This part carries a hand plane's blade at 45° and slides 1.9 mm forward on the body. The datum is the line where the blade's bed meets the sole; sizes in mm.

Body:
- Seat 21 above the sole, 30 to 53 behind, with a central rib 5.94 wide and 1.5 high; a step 3 above the sole.
- Two 7/32-20 holes 37.5 behind, 11.7 each side.
- 47.8 between cheeks.

Up the bed:
- 60: 9/32-24 clamp screw, 400 N.
- 79: screw head under the blade, 16 across, 3.5 high, moving 2.5 down and 1.5 up.
- 100: yoke 6 thick on a 3 pin, 7 under the face.
- 119: lever 2 thick and 12 wide on a 3.5 rivet, swinging 15° each way. It carries a disc 9 below the rivet, whose peened end, 5.2 across, stands out 0.8 underneath.

Behind:
- Level 9/32-24 left-hand stud, 40.2 above the sole.
- Clip on a face leaning 10°, 61 behind at 15.3 up, its 7/32-24 screw 13 higher.

Push 150 N; 8,000 a year.

So many faces at odd angles suggest a casting. Grey iron, sand cast, is stiff and cheap; bed, groove, feet, pockets and slots are milled, the holes drilled and tapped, the rest painted.

The bed is 43 mm wide and starts 5 mm up from the sole line, to support the blade close to its edge. The plate is 4.5 mm thick. It thickens to 8.5 mm behind the 4.2 mm pocket for the screw head, and to a 14.4 mm wide spine that carries stud, yoke pin and clip.

A 6 mm groove on the 5.94 mm rib keeps the frog square within 0.15° over the 23 mm seat. The screws pass through slots 7.5 mm long, which give the 1.9 mm of travel, at the bottom of open pockets reached from above.

The yoke gets a 6.4 mm slot. The lever lies in a pocket 2.3 mm deep, below the blade, and the pocket's sides stop its swing.

The model, in FreeCAD:

```python
"""Frog.

The origin lies on the datum line, but the axes are the bed's: x up the bed, z square out of it.
LEVEL brings places measured from the sole, x forward and z up, into this frame.
"""

import FreeCAD as App
import Part
from FreeCAD import Vector
from math import degrees, radians, sin, tan


class Thread:
    def __init__(self, d, pitch, drill):
        self.d, self.pitch, self.drill = d, pitch, drill


ROD = Thread(5.56, 1.27, 4.3)  # 7/32-20, the screws that hold the frog
FINE = Thread(7.14, 1.058, 6.1)  # 9/32-24, cap screw, and left-hand on the depth stud
CLIP = Thread(5.56, 1.058, 4.5)  # 7/32-24
DRAFT = 1.5
STOCK = 1.5
FILLET = 2
SEAT_Z = 21
GUIDE_W = 6
STEP_Z = 3
CAP_TAP = 9.7
CLIP_TAP = 8.2
BED_ANGLE = 45
FROG_W, FROG_T, FROG_NOSE, FROG_TOP = 43, 4.5, 5, 124
FROG_PLAN = [(92, FROG_W / 2), (106, 12.5), (FROG_TOP, 9.5)]
FROG_BACK, FROG_ARC, FROG_HEEL, FROG_TOE = -55, 30, -27.5, -15
SPINE_W, SPINE_T, SPINE_FOOT, CROWN_T = 14.4, 14.5, 71, 8
BULGE, BULGE_W, BULGE_T = (60, 95.5), 30, 8.5
WEB_Z, FROG_SCREW_X, FROG_SCREW_Y, POCKET_L, POCKET_W, FROG_SLOT_W = 25.5, -37.5, 11.7, 29, 14, 6
GROOVE_L, GROOVE_R, GROOVE_DEPTH = 40, 2.1, 1.8  # for the guide rib
FROG_TRAVEL = 1.9  # forward from flush with the slope that carries the bed on in the body: the mouth's gap ahead of the blade's edge closes from 2.07 to 0.17
BACK_X, BACK_Z, BACK_LEAN = -61, 15.3, 10
CLIP_RISE = 13
STUD_X = -63
STUD_Z = 40.2
STUD_IN = 9.8
STUD_TAP = 8.2
YOKE_AT = 100
YOKE_DEPTH = 7
YOKE_T = 6
YOKE_PIN_D = 3
LATERAL_AT = 119
LATERAL_Z = -2.3
LATERAL_SWING = 15
LATERAL_ARM = 9
LATERAL_W = 12
SHANK_HOLE = 3.6
BREAKER_SCREW_AT = 79
CAP_SCREW_AT = 60
UP = Vector(0, 0, 1)
LEVEL = App.Placement(Vector(), App.Rotation(UP, 180)) * App.Placement(
    Vector(), App.Rotation(Vector(0, 1, 0), -BED_ANGLE)
)
BACK = App.Placement(Vector(BACK_X, 0, BACK_Z), App.Rotation(Vector(0, 1, 0), BACK_LEAN - 90))
STUD = App.Placement(Vector(STUD_X, 0, STUD_Z), App.Rotation(Vector(0, 1, 0), -90))
FROG_SCREWS = [(FROG_SCREW_X, side * FROG_SCREW_Y) for side in (-1, 1)]
FROG_SLOTS = [(x - FROG_TRAVEL / 2, y) for x, y in FROG_SCREWS]
FROG_TAPS = [
    (App.Placement(Vector(CAP_SCREW_AT, 0, 0), App.Rotation()), FINE, CAP_TAP),
    (LEVEL * BACK * App.Placement(Vector(CLIP_RISE, 0, 0), App.Rotation()), CLIP, CLIP_TAP),
]
DISC_AT = LATERAL_AT - LATERAL_ARM
BED_POCKETS = [  # middle, length, width, corner radius, depth
    (BREAKER_SCREW_AT + 0.5, 22, 21, 8, 4.2),  # for the chipbreaker screw's head, whose feed its lower end stops
    (LATERAL_AT, 30, LATERAL_W + 2 * LATERAL_ARM * sin(radians(LATERAL_SWING)), 3.5, -LATERAL_Z),  # for the lateral lever, whose swing its sides stop
    (DISC_AT, 7, 12, 3.1, 3.5),  # for the disc's peened end
    (YOKE_AT - 6, 28, YOKE_T + 0.4, 3.1, SPINE_T + 0.5),  # for the yoke
]


def both_sides(half):
    """The corners of an outline that is symmetric about x, from those of its +y half."""
    return [(x, -y) for x, y in half] + half[::-1]


def rounded(corners, radii, z):
    """The edges of an outline at height z, from its counterclockwise corners and their radii."""
    points = [Vector(x, y, z) for x, y in corners]
    bends = []
    for before, corner, after, radius in zip(points[-1:] + points[:-1], points, points[1:] + points[:1], radii):
        if not radius:
            bends.append([corner])
            continue
        a = UP.cross(corner - before).normalize()  # square to the sides, into the outline
        b = UP.cross(after - corner).normalize()
        if UP.cross(a).dot(b) < 0:  # inside corner
            radius = -radius
        centre = corner + (a + b) * (radius / (1 + a.dot(b)))
        bends.append([centre - n * radius for n in (a, (a + b).normalize(), b)])
    edges = []
    for last, bend in zip(bends[-1:] + bends[:-1], bends):
        edges.append(Part.makeLine(last[-1], bend[0]))
        if len(bend) == 3:
            edges.append(Part.Arc(*bend).toShape())
    return edges


def rounded_rect(x, length, width, radius, z):
    """A rectangle with round corners, its middle at x."""
    half = [(x - length / 2, width / 2), (x + length / 2, width / 2)]
    return rounded(both_sides(half), [radius] * 4, z)


def slot(x, y, length, width, z):
    """A slot along x with round ends, its middle at x, y."""
    r = width / 2
    c = length / 2 - r
    a, b = Vector(x - c, y - r, z), Vector(x + c, y - r, z)
    d, e = Vector(x + c, y + r, z), Vector(x - c, y + r, z)
    return [
        Part.makeLine(a, b),
        Part.Arc(b, Vector(x + c + r, y, z), d).toShape(),
        Part.makeLine(d, e),
        Part.Arc(e, Vector(x - c - r, y, z), a).toShape(),
    ]


def prism(edges, height):
    """A straight solid on an outline."""
    return Part.Face(Part.Wire(edges)).extrude(UP * height)


def drafted(edges, depth, taper):
    """A solid down from an outline without sharp corners, its sides leaning inward."""
    inset = depth * tan(radians(taper))
    sides, lower = [], []
    for edge in edges:
        first, last = edge.ParameterRange
        upper = [edge.valueAt(t) for t in (first, (first + last) / 2, last)]
        under = [
            edge.valueAt(t) + UP.cross(edge.tangentAt(t)) * inset - UP * depth
            for t in (first, (first + last) / 2, last)
        ]
        if isinstance(edge.Curve, Part.Circle):
            slant = Part.makeLine(upper[0], under[0])
            sides.append(slant.revolve(edge.Curve.Center, edge.Curve.Axis, degrees(last - first)))
            lower.append(Part.Arc(*under).toShape())
        else:
            sides.append(Part.Face(Part.makePolygon([upper[0], under[0], under[2], upper[2], upper[0]])))
            lower.append(Part.makeLine(under[0], under[2]))
    caps = [Part.Face(Part.Wire(edges)), Part.Face(Part.Wire(lower))]
    return Part.makeSolid(Part.makeShell(caps + sides))


def placed(shape, place):
    """The shape, moved to a place."""
    moved = shape.copy()
    moved.Placement = place * moved.Placement
    return moved


def tapped(thread, length):
    """The room of a blind thread under z = 0, drilled two pitches deeper."""
    r, core, depth = thread.d / 2, thread.drill / 2, length + 2 * thread.pitch
    return Part.makeCylinder(r, length + 3, Vector(0, 0, -length)).multiFuse([
        Part.makeCylinder(core, depth - length, Vector(0, 0, -depth)),
        Part.makeCone(0, core, 0.6 * core, Vector(0, 0, -depth - 0.6 * core)),
    ])


def frog_casting():
    """The frog as it leaves the sand, with stock on bed, foot and toe."""
    side = LEVEL * App.Placement(Vector(), App.Rotation(Vector(1, 0, 0), 90))
    foot, toe = SEAT_Z - STOCK, STEP_Z - STOCK
    plate = -FROG_T / sin(radians(BED_ANGLE))  # x + z along the back of the bed plate
    profile = rounded(
        [(FROG_BACK, foot), (FROG_HEEL, foot), (FROG_TOE, toe), (0, toe), (0, 130), (-100, 130), (-100, 100 + plate),
         (FROG_BACK, plate - FROG_BACK)],
        (0, FILLET, 0, 0, 0, 0, 0, FROG_ARC),
        -FROG_W,
    )
    plan = rounded(both_sides([(FROG_NOSE, FROG_W / 2), *FROG_PLAN]), (2, 12, 20, 6, 6, 20, 12, 2), STOCK)
    body = placed(prism(profile, 2 * FROG_W), side).common(drafted(plan, 40, DRAFT))

    # bulge behind the recess
    bulge = drafted(
        rounded_rect((BULGE[0] + BULGE[1]) / 2, BULGE[1] - BULGE[0], BULGE_W, 9, -FROG_T + 1),
        BULGE_T - FROG_T + 1,
        20,
    )

    # crown under the lateral rivet
    crown = drafted(
        slot(FROG_TOP - 0.3 - 22 / 2, 0, 22, SPINE_W + 3, -FROG_T + 1),
        CROWN_T - FROG_T + 1,
        15,
    )

    # spine with the clip's face, the stud's boss and the yoke's eye
    lean, chin = tan(radians(BACK_LEAN)), STUD_Z - 5.5
    boss = rounded(
        [(BACK_X + (foot - BACK_Z) * lean, foot), (FROG_BACK + 2, foot), (FROG_BACK + 2, 45),
         (STUD_X, 50), (STUD_X, chin), (BACK_X + (chin - BACK_Z) * lean, chin)],
        [0] * 6,
        -SPINE_W,
    )
    boss = placed(prism(boss, 2 * SPINE_W), side)
    start = Vector(YOKE_AT, -SPINE_W, -SPINE_T)
    end = Vector(YOKE_AT + 12, -SPINE_W, -CROWN_T + 2)
    arc = Part.Arc(start, Vector(YOKE_AT + 7.5, -SPINE_W, -12), end).toShape()
    lines = Part.makePolygon([
        end,
        Vector(YOKE_AT + 12.5, -SPINE_W, -1),
        Vector(SPINE_FOOT, -SPINE_W, -1),
        Vector(SPINE_FOOT, -SPINE_W, -SPINE_T),
        start,
    ])
    spine = Part.Face(Part.Wire([arc, *lines.Edges])).extrude(Vector(0, 2 * SPINE_W, 0))
    top = (SPINE_W + 0.4) / 2
    bottom = top - 40 * tan(radians(DRAFT))
    sides = Part.makePolygon([
        Vector(-150, -top, 0),
        Vector(-150, top, 0),
        Vector(-150, bottom, -40),
        Vector(-150, -bottom, -40),
        Vector(-150, -top, 0),
    ])
    spine = spine.fuse(boss).common(Part.Face(sides).extrude(Vector(300, 0, 0)))
    return body.fuse(bulge).fuse(crown).fuse(spine).removeSplitter()


frog = frog_casting().cut(Part.makeBox(300, 100, 10, Vector(-150, -50, 0)))  # bed
for x, z in ((FROG_HEEL, SEAT_Z), (0, STEP_Z)):  # foot and toe
    frog = frog.cut(placed(Part.makeBox(50, 60, 5, Vector(x - 50, -30, z - 5)), LEVEL))

# groove for the guide rib
groove = rounded_rect(FROG_HEEL - GROOVE_L / 2, GROOVE_L, GUIDE_W, GROOVE_R, SEAT_Z)
frog = frog.cut(placed(prism(groove, GROOVE_DEPTH), LEVEL))

# screw pockets
for x, y in FROG_SCREWS:
    pocket = slot(x - FROG_TRAVEL - POCKET_W / 2 + POCKET_L / 2, y, POCKET_L, POCKET_W, WEB_Z)
    frog = frog.cut(placed(prism(pocket, 30), LEVEL))
for x, y in FROG_SLOTS:
    hole = slot(x, y, ROD.d + FROG_TRAVEL, FROG_SLOT_W, WEB_Z)
    frog = frog.cut(placed(prism(hole, SEAT_Z - WEB_Z), LEVEL))

for x, length, width, radius, depth in BED_POCKETS:
    frog = frog.cut(prism(rounded_rect(x, length, width, radius, 0), -depth))
frog = frog.cut(Part.makeCylinder(SHANK_HOLE / 2, FROG_W, Vector(LATERAL_AT, 0, -FROG_W)))
frog = frog.cut(
    Part.makeCylinder(YOKE_PIN_D / 2, FROG_W, Vector(YOKE_AT, -FROG_W / 2, -YOKE_DEPTH), Vector(0, 1, 0))
)
for place, size, length in FROG_TAPS:
    frog = frog.cut(placed(tapped(size, length), place))
stud = LEVEL * STUD
frog = frog.cut(placed(Part.makeCylinder(FINE.drill / 2, STUD_IN, Vector(0, 0, -STUD_IN)), stud))
frog = frog.cut(placed(Part.makeCylinder(FINE.d / 2, 2 * STUD_TAP, Vector(0, 0, -STUD_TAP)), stud))

result = frog.removeSplitter()
Part.show(result)
```
